Please design the inboard half of a drone's arm. It carries a rotor's thrust from a folding hinge into the hub, with the wiring inside. Six to a craft, 600 a year.

Distances run outward from the hub's centre. Two clamps, each 10 mm wide and bored 30 mm, hold it at 105 and 143. A 3 mm dowel rises from below at 105, ends 2 mm above the bore's lowest point, and sets the rotation. The hinge's socket, bored 30.2 mm, covers 272 to 322, with its shoulder at 322. Two 3.2 mm blind rivets enter it level, from both sides, at 312, and adhesive fills the gap.

Nothing may come nearer the centre than 90. The rotor, at 800, pulls up with 98 N. Two 4 mm wires and one of 3.2 mm must pass. Flex upsets the steering, and the price matters more than a few grams.

The bending moment peaks at the outer clamp's edge, 148 mm out: 98 N x 652 mm = 64 N m. Clamps and socket fix the outside at 30 mm, so wall and material are left to choose.

Drawn 7075 tube with a 1.5 mm wall has a section modulus of 912 mm³, which gives 70 MPa, far below yield. A 1 mm wall would hold too but flex 43% more, and offer the rivets less to bear on. Carbon would be lighter, at a higher price.

The tube is 224 mm long: from the socket's shoulder to 2 mm past the inner clamp. The dowel's 3.1 mm hole goes through the lower wall only, 7 mm from the inner end. The 3.3 mm rivet holes lie 10 mm from the outer end, on the level axis, where upward bending strains the tube least. The 27 mm bore leaves ample room for the wires. Saw, drill jig and anodising are all it takes.

The part in CadQuery (millimetres):

```python
"""Inner tube: z runs outward from its inner end, which lies 98 mm from the hub's centre, and y is up."""

import cadquery as cq

HINGE_RADIUS = 347
RIVET_HOLE = 3.3
CLAMP_RADII = (105, 143)
DOWEL = 3
ARM_TUBE = 30
ARM_WALL = 1.5
INNER_TUBE_START = 98
FIXED_SEAT = -25
FIXED_RIVET = -35
INNER_TUBE = HINGE_RADIUS + FIXED_SEAT - INNER_TUBE_START


def ring(outside, bore, height):
    return cq.Workplane("XY").circle(outside / 2).circle(bore / 2).extrude(height)


DOWEL_AT, INNER_RIVET_AT = CLAMP_RADII[0] - INNER_TUBE_START, INNER_TUBE + FIXED_RIVET - FIXED_SEAT

dowel_hole = (
    cq.Workplane("XZ", origin=(0, -ARM_TUBE / 2, DOWEL_AT))
    .circle((DOWEL + 0.1) / 2)
    .extrude(-2 * ARM_WALL)
)
rivet_hole = (
    cq.Workplane("YZ", origin=(0, 0, INNER_RIVET_AT))
    .circle(RIVET_HOLE / 2)
    .extrude(ARM_TUBE, both=True)
)

tube = ring(ARM_TUBE, ARM_TUBE - 2 * ARM_WALL, INNER_TUBE).cut(dowel_hole).cut(rivet_hole)

result = tube
```
